The spoke-side half of a bicycle's cable disc brake backs the fixed pad against 3,000 N of clamp and 1,200 N of drag along x. Take the joint face as z = 0 and the pad axis as centre, with y away from the hub. Two M6 screws arrive at (15.7, 12.8) and (-19.5, 11.2). The rotor, 160 mm across and 1.8 mm thick, has its axle at (1.0, -71.3) and its mid-plane at z = 1.6. The pad's backing is 25.7 mm wide and lies at z = 4.8 to 6.8. Behind it an M14 x 1 foot, threaded up to z = 12.4, moves 2 mm in and 0.5 mm back; its shoulder is at z = 14.3 and an 8.6 mm stem goes on through. A hand dial hooks behind a rim 25.8 mm across at z = 14.4 and clicks twelve times a turn. The pad's ears rise to y = 12.7 within x = ±7.8. A spring clip rests at y = 13, holds them and hooks behind ledges at x = ±8.4, y = 7; its legs reach x = ±8.2 and z = 7.7. Spokes pass at z = 23.6. We need 200,000 a year, for wet and salty roads.

Clamp force tries to open this jaw like a hook, so it is a 6061-T6 forging, 10.8 mm thick, with fillets of 1.5 mm at the rotor slot and 1 mm in the pad pocket. Their stress is estimated at about 240 MPa, the alloy's least yield; that needs a fatigue test. The 1 mm fillet would foul the clip's legs by 0.06 mm, so a window over the pocket cuts it away between y = 10.5 and 13. Sharp floor edges there would be stressed higher still; the window's have a 0.5 mm radius, which clears the clip by 0.1 mm. The window stops 0.05 mm short of the pocket's floor, so that its cutter doesn't score it. Even so, these edges may be stressed above the 1 mm fillets, and so past yield: the fatigue test must cover them too. The 3.5 mm deep slot leaves 7.3 mm of jaw beside the pocket, and 1 mm beside the rotor and over its rim.

A boss behind the pad holds the foot's thread. Its 3.3 mm of full thread is followed by a relief 14.3 mm across and 3 mm wide, where the tap's lead and the end of the foot's thread run free. With the foot wound right in, 2.4 mm stay engaged: 3,000 / (π × 14 × 2.4) = 28 MPa over the full cylinder. The bore ends at z = 14.8, which stops the foot when it is backed out.

The dial's rim is chamfered 0.6 mm so that hooks slide over it, and has twelve notches 0.15 mm deep. Paint keeps off salt; the threads are masked.

The model, in FreeCAD:

```python
"""Inboard body."""

import math
import FreeCAD as App
import Part
from FreeCAD import Vector

POST_PITCH = 74
POST_TILT = 32
POST_SHIFT = (2, 6)
MOUNT = App.Placement(Vector(), App.Rotation(Vector(0, 0, 1), POST_TILT)) * App.Placement(Vector(*POST_SHIFT, 0), App.Rotation())
TAB_T = 5.8
CORNER_R = 2.6
BOLT_D = 6
CUP_PAIR = 5.3
ROTOR_R = 80
AXLE_BEYOND = 1.9
AXLE_BELOW = 55.9
AXLE = MOUNT.multVec(Vector(-POST_PITCH / 2 - AXLE_BEYOND, -TAB_T - CUP_PAIR - AXLE_BELOW, 0))
ROTOR_SLOT = 3.5
ROTOR_ROOM = 1
DRAFT, JOINT_STOCK = 4, 1
INBOARD_OUTLINE = [(23, 20, 4), (12.5, 20, 3.5), (9.7, 15, 2.5), (-11, 15, 2.5), (-13.9, 17.7, 4), (-28.8, 16.8, 10.5),
                   (-28, -17, 8), (-8, -15.3, 20), (12, -15.8, 12), (23, 6, 12)]
INBOARD_T, BOSS_FOOT, BOSS_R, BOSS_TOP, EDGE_R = 10.8, 20, 14, 13.3, 2.5
FLOOR_Y = 13
RECESS = [(9, FLOOR_Y, CORNER_R), (18.8, 30, 0), (-26.9, 30, 0), (-9.7, FLOOR_Y, CORNER_R)]  # its rim is left sharp
WINDOW_X = 8.4
INBOARD_FLOOR = 8
POCKET_X, POCKET_R, JAW_FILLET, SLOT_FILLET = 13, 2.1, 1, 1.5  # fillets at the pocket's floor and in the rotor's slot; the window cuts the first away above y = 10.5
LEDGE_Y, LEDGE_R, LEDGE_SLOPE = 7, 0.8, 30  # the pocket's roof rises behind a ledge, so that the clip's hooks slide as its legs spread
POCKET_ROOF = LEDGE_Y + (POCKET_X - WINDOW_X) * math.tan(math.radians(LEDGE_SLOPE))
POCKET = [(POCKET_X, -22, 0), (POCKET_X, POCKET_ROOF, POCKET_R), (WINDOW_X, LEDGE_Y, LEDGE_R), (WINDOW_X, 19, 0),
          (-WINDOW_X, 19, 0), (-WINDOW_X, LEDGE_Y, LEDGE_R), (-POCKET_X, POCKET_ROOF, POCKET_R), (-POCKET_X, -22, 0)]
WINDOW = [(-WINDOW_X, 19, 0), (-WINDOW_X, LEDGE_Y + 2, CORNER_R), (WINDOW_X, LEDGE_Y + 2, CORNER_R), (WINDOW_X, 19, 0)]
WINDOW_FLOOR, WINDOW_FILLET = INBOARD_FLOOR - 0.05, 0.5  # just short of the pocket's floor; the fillet clears the clip's legs, where 1 mm would foul them
UPPER_BOLT, LOWER_BOLT = (15.7, 12.8, -13), (-19.5, 11.2, -7)  # the middle of each head's seat
ADJUST_PITCH = 1
CLICKS = 12
NOTCH_D = 3
PLUG_D = 14
PLUG_STOP, STAR_HOLE, CAP_R, CAP_TOP = 14.8, 9.2, 9, 16  # backed out, the foot's nose meets the bottom of the body's tapped hole
PLUG_TAP_END = PLUG_STOP - 1.5 * ADJUST_PITCH
PLUG_RELIEF_D, PLUG_RELIEF_W, PLUG_RELIEF_FROM = PLUG_D + 0.3, 3, PLUG_TAP_END - 2 * ADJUST_PITCH  # the tap's lead and the end of the foot's thread run free in a relief
LIP_R, NECK_R, LIP_FROM, LIP_TO, LIP_CHAMFER = 12.9, 12.2, 14.4, 15.4, 0.6
CLICK_DEPTH = 0.15
NOTCH_R = LIP_R - CLICK_DEPTH + NOTCH_D / 2
FINGER_START = 105


def outline(corners):
    """A polygon with a radius at each corner."""
    points = [Vector(c[0], c[1], 0) for c in corners]
    bends = []
    for i, (x, y, *radius) in enumerate(corners):
        corner = points[i]
        if not any(radius):
            bends.append((corner,))
            continue
        r = radius[0]
        back = (points[i - 1] - corner).normalize()
        ahead = (points[(i + 1) % len(points)] - corner).normalize()
        half = back.getAngle(ahead) / 2
        start = corner + back * (r / math.tan(half))
        middle = corner + (back + ahead).normalize() * (r / math.sin(half) - r)
        end = corner + ahead * (r / math.tan(half))
        bends.append((start, middle, end))
    edges = []
    for i, bend in enumerate(bends):
        edges.append(Part.LineSegment(bends[i - 1][-1], bend[0]).toShape())
        if len(bend) == 3:
            edges.append(Part.Arc(*bend).toShape())
    return Part.Face(Part.Wire(edges))


def turned(corners):
    """A body of revolution about z, from corners (r, z, radius)."""
    profile = outline(corners).rotated(Vector(), Vector(1, 0, 0), 90)
    # the seam lies in line with a notch, clear of the forging's rounded edge
    profile = profile.rotated(Vector(), Vector(0, 0, 1), FINGER_START + 90)
    return profile.revolve(Vector(), Vector(0, 0, 1), 360)


def cylinder(diameter, height, z=0):
    return Part.makeCylinder(diameter / 2, height, Vector(0, 0, z))


def hollow(corners, depth, fillet):
    """A prism up from the joint face, with a fillet round its floor."""
    prism = outline(corners).extrude(Vector(0, 0, depth))
    rim = [e for e in prism.Edges if min(v.Z for v in e.Vertexes) > depth - 0.01]
    return prism.makeFillet(fillet, rim)


# the forging
height = LIP_TO + 2
foot = outline(INBOARD_OUTLINE)
top = foot.makeOffset2D(-height * math.tan(math.radians(DRAFT)))
body = Part.makeLoft(
    [
        foot.OuterWire.translated(Vector(0, 0, -JOINT_STOCK)),
        top.Wires[0].translated(Vector(0, 0, height - JOINT_STOCK)),
    ],
    True,
    True,
)
body = body.common(
    turned([(0, -1), (40, -1), (40, INBOARD_T), (BOSS_FOOT, INBOARD_T, 4), (BOSS_R, BOSS_TOP + 0.5, 3), (0, BOSS_TOP + 0.5)])
)
edges = []
for face in body.Faces:
    levels = [v.Z for v in face.Vertexes]
    if abs(min(levels) + JOINT_STOCK) < 0.01 and max(levels) > 0:
        edges += [e for e in face.Edges if min(v.Z for v in e.Vertexes) > INBOARD_T - 0.1]
body = body.makeFillet(EDGE_R, edges)
body = body.fuse(turned([(0, -JOINT_STOCK), (LIP_R + 1.5, -JOINT_STOCK), (LIP_R + 0.5, CAP_TOP + JOINT_STOCK, 1), (0, CAP_TOP + JOINT_STOCK)]))

# the joint face and the rotor's slot
body = body.common(Part.makeBox(100, 100, 30, Vector(-50, -50, 0)))
rotor = turned([(0, 0), (ROTOR_R + ROTOR_ROOM, 0), (ROTOR_R + ROTOR_ROOM, ROTOR_SLOT, SLOT_FILLET), (0, ROTOR_SLOT)])
body = body.cut(rotor.translated(AXLE))

# the pocket, the window and the recess
body = body.cut(hollow(POCKET, INBOARD_FLOOR, JAW_FILLET))
body = body.cut(hollow(WINDOW, WINDOW_FLOOR, WINDOW_FILLET))
body = body.cut(outline(RECESS).extrude(Vector(0, 0, LIP_TO)))

# the lip and its notches
body = body.cut(
    turned([(NECK_R, BOSS_TOP), (20, BOSS_TOP), (20, 20), (0, 20), (0, CAP_TOP), (CAP_R, CAP_TOP), (CAP_R, LIP_TO), (LIP_R - LIP_CHAMFER, LIP_TO),
            (LIP_R, LIP_TO - LIP_CHAMFER), (LIP_R, LIP_FROM), (NECK_R, LIP_FROM)])
)
notch = Part.makeCylinder(NOTCH_D / 2, 3, Vector(NOTCH_R, 0, BOSS_TOP))
for i in range(CLICKS):
    body = body.cut(notch.rotated(Vector(), Vector(0, 0, 1), FINGER_START + i * 360 / CLICKS))

# the tapped hole, the hole for the foot's stem and the bolt holes
body = body.cut(cylinder(PLUG_D, PLUG_RELIEF_FROM))
body = body.cut(cylinder(PLUG_RELIEF_D, PLUG_RELIEF_W, PLUG_RELIEF_FROM))
body = body.cut(cylinder(PLUG_D - ADJUST_PITCH, PLUG_STOP))
body = body.cut(cylinder(STAR_HOLE, CAP_TOP + 1))
for x, y, _ in (UPPER_BOLT, LOWER_BOLT):
    body = body.cut(Part.makeCylinder(BOLT_D / 2, CAP_TOP + 2, Vector(x, y, -1)))

result = body.removeSplitter()
Part.show(result)
```
